Two coloured rings frame the eyes of a toy rover's head, which makes 200,000 a year. Each is pushed by a child's fingers onto a stud 4.4 mm in diameter that stands straight for 1.4 mm from the head's face and ends in a dome at 2.0 mm; the studs are 9 mm apart, and a visor leaves 3.85 mm of room above each stud's axis and ends 2.8 mm in front of the face. The rings carry no load but must not fall off in play.

Nothing but the press fit holds the ring, so the bore is 4.32 mm: 0.08 mm of grip. A 0.2 mm chamfer at the back starts it square, and leaves 1.2 mm of the stud's straight 1.4 mm to grip.

The outside is 6.7 mm. That gives a wall of about 1.2 mm, stiff enough to keep its grip, with 0.5 mm left to the visor and 2.3 mm between the rings.

At 2.8 mm long it ends level with the visor and stands 0.8 mm beyond the stud, so the eye looks set back like a lens. The front edge is bevelled by 0.4 mm.

It is moulded in coloured ABS, so it needs no paint. The mould parts at the back face, and the gate sits on the rim close by.

The model, in CadQuery:

```python
"""Eye ring."""

import cadquery as cq

GRIP = 0.08
EYE_D = 6.7
EYE_BORE = 4.4
EYE_L = 2.8

r, bore = EYE_D / 2, (EYE_BORE - GRIP) / 2

# Half the section (radius, height) of a round piece.
result = (
    cq.Workplane("XZ")
    .polyline([(bore + 0.2, 0), (r, 0), (r, EYE_L - 0.4), (r - 0.4, EYE_L), (bore, EYE_L), (bore, 0.2)])
    .close()
    .revolve(360, (0, 0), (0, 1))
)
```
